- Carries the free-turning side of a robot arm's shoulder, inside its turret.
- Datum: turning axis of the turret, at the lower edge of its sides; x to the rear, heights upward.
- Shoulder pivot: x = −15, height 32.5. An arm bar turns there on an M3 screw that this part must hold.
- End plates: inner faces at x = ±24, each with a slot 8.2 mm high and 3.2 mm wide, centred at height 13.
- The turret floor's top is at height 6. A servo horn 1.5 mm thick lies on it and crosses under this part at x = 0, up to 6 mm wide.
- From 17.5 mm out from the pivot, a cross-piece on the arm sweeps through this part's plane, from 45° to 160° above the rear horizontal.
- Pivot load: up to 7 N, any direction in the plane.
- 5 a year.

The pivot stands 26.5 mm above the floor and well forward, while the slots that hold this part are at the two ends. A flat plate spans them: 3 mm acrylic, laser-cut, with an 8 mm tab at each end. Once the end plates are on, it is trapped and needs no screws.

Its lower edge rests on the floor. An arch of 8 mm radius rises 6.5 mm there and clears the servo horn.

From a height of 21.5 mm at the ends, the outline climbs to a 7 mm radius round the pivot, straight in front and slightly hollow behind. The sweeping cross-piece passes clear of it. The pivot hole is 2.6 mm, so the M3 screw forms its thread in the plate and the bar turns on the shank. With 5.7 mm of wall round the hole, 7 N on 3 × 3 mm is only 0.8 MPa.

The part in build123d (millimetres):

```python
"""Inner plate."""

import math
from build123d import *

T = 3  # acrylic sheet; set it to the sheet's measured thickness, and tabs, ends and lower edge follow
LEAD_IN = 0.5  # chamfer on the end of a tab
PILOT = 2.6  # an M3 screw forms its own thread in it
FLOOR_UP = 3
SHOULDER_X, SHOULDER_UP = -15, 32.5
END_X = 25.5
INNER_TAB_UP, INNER_TAB_L = 13, 8
INNER_TOP, INNER_ARCH, INNER_SAG = 21.5, 8, 2.4
HUB_R = 7


def polar(origin, radius, angle):
    return origin[0] + radius * math.cos(math.radians(angle)), origin[1] + radius * math.sin(math.radians(angle))


def bearing(a, b):
    return math.degrees(math.atan2(b[1] - a[1], b[0] - a[0]))


def knee(a, ra, b, rb, side):
    """Where a link of length ra from a meets one of length rb from b; side 1 is left of the way from a to b."""
    span = math.dist(a, b)
    return polar(a, ra, bearing(a, b) + side * math.degrees(math.acos((ra**2 + span**2 - rb**2) / (2 * ra * span))))


def tangent(centre, radius, outside, side):
    """Where a line from a point outside touches a circle."""
    return polar(centre, radius, bearing(centre, outside) + side * math.degrees(math.acos(radius / math.dist(centre, outside))))


def holes(diameter, *places):
    with Locations(*places):
        Circle(diameter / 2, mode=Mode.SUBTRACT)


def tab(length, at, angle):
    """A tab that stands one sheet thickness out from an edge, toward angle."""
    half = length / 2
    with Locations(Location(at, angle)):
        Polygon((-1, -half), (T - LEAD_IN, -half), (T, LEAD_IN - half), (T, half - LEAD_IN), (T - LEAD_IN, half), (-1, half), align=None)


def hollow(a, ra, b, rb, sag):
    """Three points of a concave edge that is tangent to two round ends, on the right of the way from a to b."""
    radius = math.dist(a, b) ** 2 / (8 * sag)
    centre = knee(a, ra + radius, b, rb + radius, -1)
    start, end = polar(a, ra, bearing(a, centre)), polar(b, rb, bearing(b, centre))
    return start, polar(centre, radius, bearing(centre, ((start[0] + end[0]) / 2, (start[1] + end[1]) / 2))), end


half, low, hub = END_X - T / 2, FLOOR_UP + T, (SHOULDER_X, SHOULDER_UP)
back = hollow((half, INNER_TOP), 0, hub, HUB_R, INNER_SAG)
with BuildPart() as plate:
    with BuildSketch():
        with BuildLine():
            Polyline(back[2], hub, tangent(hub, HUB_R, (-half, INNER_TOP), -1), (-half, INNER_TOP), (-half, low), (half, low), back[0])
            ThreePointArc(*back)
        make_face()
        with Locations(hub):
            Circle(HUB_R)
        tab(INNER_TAB_L, (half, INNER_TAB_UP), 0)
        tab(INNER_TAB_L, (-half, INNER_TAB_UP), 180)
        holes(2 * INNER_ARCH, (0, low - T / 2))  # arch over the base horn
        holes(PILOT, hub)
    extrude(amount=T)

result = plate.part
```
